- Top of a 1:12 extendable desk. It is fixed to a shelf unit and reaches over a loose chest that slides beneath it.
- Datum: outer face of the shelf unit's outer upright, and the floor.
- Uprights at 0 to 2.5 mm and 48.5 to 51 mm, 38 mm deep, with their ends 44.5 mm above the floor.
- Chest: 51 mm wide, 38 mm deep, 43.5 mm high, upper edges rounded to 0.8 mm. Its near side travels from 51 mm to 91.5 mm. The top must rest on it throughout, by 10 mm or more, and cover it when closed.
- Upper surface no more than 50 mm above the floor.
- Load: 30 N from a finger anywhere on it.
- Heated rooms; photographed close up beside pale wooden furniture.
- 5,000 a year.

To cover the closed chest the top must reach 102 mm. At 103 mm it also overlaps the chest by 11.5 mm when drawn out, 10.2 mm of it flat between the rounded edges. It is solid beech, 38 mm deep and 2.5 mm thick, with the grain lengthwise for strength across the gap.

The underside lies on the chest at 43.5 mm, so the uprights enter by 1 mm: the outer in an end rebate, the inner in a groove 2.7 mm wide with 0.1 mm for glue on each flank. The 1.5 mm left above the groove is the weakest section. A finger's 30 N on the 46 mm between the uprights gives at most 0.19 × 30 × 46 = 262 N·mm, and over 14.3 mm³ that is 18 MPa, against about 100 for beech.

The free end is rounded to 0.5 mm above and below, so it rides onto the chest. The other end's upper edge is rounded to 0.8 mm. Five tops are routed from one strip.

The part in CadQuery (millimetres):

```python
"""Long top, drawn upside down: upper face at z = 0, outer face of the outer upright at x = 0."""

import cadquery as cq

LENGTH = 103
DEPTH = 38
CASE_W = 51  # chest and shelf unit alike
BOARD_T = 2.5
HOUSING = 1  # depth of all grooves and rebates
GLUE = 0.1  # room on each flank of a groove
CORNER_R = 0.8  # outer corners, sanded round after gluing
TIP_R = 0.5  # free end of the long top, sanded round so that it rides onto the chest
LIP = BOARD_T - HOUSING
LONG_TOP = (LENGTH, DEPTH, BOARD_T)
UPRIGHT_GROOVE = (CASE_W - BOARD_T - GLUE, CASE_W + GLUE)


def cut_housing(part, along, across):
    """A groove or rebate in the inner face, between two x and two y."""
    housing = cq.Workplane("XY", origin=(along[0], across[0], LIP)).box(
        along[1] - along[0], across[1] - across[0], HOUSING, centered=False
    )
    return part.cut(housing)


top = cq.Workplane("XY").box(*LONG_TOP, centered=False)
top = cut_housing(top, (0, BOARD_T), (0, DEPTH))  # outer upright
top = cut_housing(top, UPRIGHT_GROOVE, (0, DEPTH))  # inner upright
top = top.edges("|Y and <X and <Z").fillet(CORNER_R)
top = top.edges("|Y and >X").fillet(TIP_R)

result = top
```
